A reach truck needs another 50 kg of counterweight in all, split evenly between two upright corners at the back of its body, to the left and right of a mast that slides in and out between them. In each corner an 8 mm rear wall meets a side plate whose inner face is 507 mm from the truck's middle line and which stands 25 mm past the wall. The mast's side comes to 310 mm from the middle line, and the deck's top is 420 mm over the floor; hoses leave the wall from 1,270 mm upward and, on one side of the mast, hang in a loop down to about 750 mm, 38 mm past the side plate's edge. Production is 400 weights a year, for use indoors.

The side plate stands 25 mm past the wall, so a 25 mm plate fills the corner and ends flush with the side plate's edge. Nothing then sticks out toward the mast.

The width follows from the neighbours. From the side plate at 507 mm inward to 322 leaves 12 mm beside the moving mast, and makes the slab 185 mm wide. It starts 430 mm over the floor, 10 mm above the deck, and ends at 1,200, 70 mm below the hoses' way out of the wall. Their loop hangs 38 mm clear of the slab's face.

At 185 × 770 × 25 mm it weighs 27.9 kg, so the pair brings 56 kg against the 50 asked for.

S235 is laser-cut with 10 mm corner radii and welded to both rear wall and side plate, which also stiffens the thin wall. The outline is symmetrical, so one piece fits left and right. The edges of the free face are broken by grinding.

CAD program (build123d, mm):

```python
"""Wall ballast. Fills the corner between rear wall and side plate.

x runs across the truck from one upright edge of the slab, y is the height over the floor, and z runs from the wall's back toward the mast. The variable y is something else: the inner edge's distance from the truck's middle line.
"""

from build123d import *

HALF_WIDTH = 515
SIDE_T = 8  # side plates
INSIDE = HALF_WIDTH - SIDE_T
SIDE_REAR = 558  # rear edge of the side plates above the legs
BODY_REAR = 533  # back of the rear wall
WALL_BALLAST = (322, 430, 1200)  # inner edge, foot and top of a counterweight on the wall's back, on each side of the mast


def area(x0, y0, x1, y1, r=0, mode=Mode.ADD):
    with Locations(((x0 + x1) / 2, (y0 + y1) / 2)):
        if r:
            RectangleRounded(abs(x1 - x0), abs(y1 - y0), r, mode=mode)
        else:
            Rectangle(abs(x1 - x0), abs(y1 - y0), mode=mode)


y, low, high = WALL_BALLAST
with BuildPart() as slab:
    with BuildSketch():
        area(0, low, INSIDE - y, high, r=10)
    extrude(amount=SIDE_REAR - BODY_REAR)

result = slab.part
```
